This is the lowest plate of a small two-wheeled robot; everything else stands on it or hangs from it. We need 3,000 a year. Datum: plate centre, x to the rear, in mm.

- Pillars, M3: (-26.5, ±26.5) and (37.5, 0).
- Castor stem, M8: (-32.7, 0).
- Two motor brackets: M2 screws at x = -1 and 17, y = ±14.5; pegs of 2.35 diameter at the same x, y = ±9.4.
- Electronics box: 2.2 mm tapping screws at (23.5, ±11); 2.35 mm pegs at (23.5, ±4.5).
- Line sensors, M2: (-34.5, ±13).
- Tyres, 43 diameter: axle at x = 8, 5 above the plate's top face; inner side walls at y = ±21.9.

Under a push right over the axle, the front pillars press down with 18 N together and the rear one with 22 N. The brackets carry almost all of this. Indoor use; the robot must fit a 95 mm square.

Every interface is a hole or an edge in one plane, so I laser cut the plate from 2 mm acrylic and need no tool. An 84 mm disc leaves 2.9 mm of material outside the pillar holes.

Each side is notched to y = 18, from x = -22.3 to 33. That leaves 3.9 mm beside the tyre and about 4 mm behind it. The remaining waist is 36 mm wide. The rear pillar's 22 N, 29.5 mm behind the axle, gives about 650 N mm there, or 27 MPa; acrylic breaks near 65. The notches' inner corners have a 1 mm radius, so that a crack is less likely to start there.

Screw holes are clearance holes: 3.2 mm for M3, 2.2 for M2, 8.2 for the castor and 2.5 for the tapping screws. The peg holes are also 2.5 mm. They leave 0.15 mm of play, so the pegs and not the screws set the brackets and the box in place.

The part in OpenSCAD (millimetres):

```openscad
// Bottom deck.

$fn = 96;

SIDES = [-1, 1];
PEG_HOLE_D = 2.5;
GEARBOX_Y = 26.5;  // from the middle of the robot to the gearbox's front face
AXLE_X = 8;
DECK_D = 84;
DECK_T = 2;
DECK_CORNER = 0.6;
NOTCH_CORNER = 1;
PILLAR_CIRCLE = 75;
PILLAR_ANGLES = [135, 225, 0];
M2_CLEAR = 2.2;
M3_CLEAR = 3.2;
M8_CLEAR = 8.2;
WAIST_Y = 18;
NOTCH_REAR_X = 33;
BOTTOM_NOTCH_X = -22.3;
SENSOR_HOLE = [-34.5, 13];
EAR_PITCH = 18;
EAR_Y = 12;
BRACKET_PEG_Y = 17.1;
CASTOR_X = -32.7;
BOX_X = 20.4;
BOX_LEG_X = 3.1;
BOX_LEG_Y = 11;
BOX_LOWER_PEG_Y = 4.5;
TAPPING_CLEAR = 2.5;

// A shape, and its image on the other side of the robot.
module mirrored() {
    children();
    mirror([0, 1, 0]) children();
}

// A deck's outline with a wheel notch at each side.
module notched_disc() {
    offset(r = DECK_CORNER) offset(delta = -DECK_CORNER)
        difference() {
            circle(d = DECK_D, $fn = 360);
            mirrored()
                offset(r = NOTCH_CORNER) offset(delta = -NOTCH_CORNER)
                    translate([BOTTOM_NOTCH_X, WAIST_Y])
                        square([NOTCH_REAR_X - BOTTOM_NOTCH_X, DECK_D - WAIST_Y]);
        }
}

// A place on the board box and its image, in the decks' coordinates.
module box_points(x, y) {
    mirrored() translate([BOX_X + x, y]) children();
}

// Four places on the bottom deck, beside the motors and y behind each gearbox's front face.
module bracket_points(y) {
    mirrored()
        for (end = SIDES)
            translate([AXLE_X + end * EAR_PITCH / 2, GEARBOX_Y - y]) children();
}

linear_extrude(height = DECK_T)
    difference() {
        notched_disc();
        for (a = PILLAR_ANGLES)
            rotate(a) translate([PILLAR_CIRCLE / 2, 0]) circle(d = M3_CLEAR);
        translate([CASTOR_X, 0]) circle(d = M8_CLEAR);
        mirrored() translate(SENSOR_HOLE) circle(d = M2_CLEAR);
        bracket_points(EAR_Y) circle(d = M2_CLEAR);
        bracket_points(BRACKET_PEG_Y) circle(d = PEG_HOLE_D);
        box_points(BOX_LEG_X, BOX_LOWER_PEG_Y) circle(d = PEG_HOLE_D);
        box_points(BOX_LEG_X, BOX_LEG_Y) circle(d = TAPPING_CLEAR);
    }
```
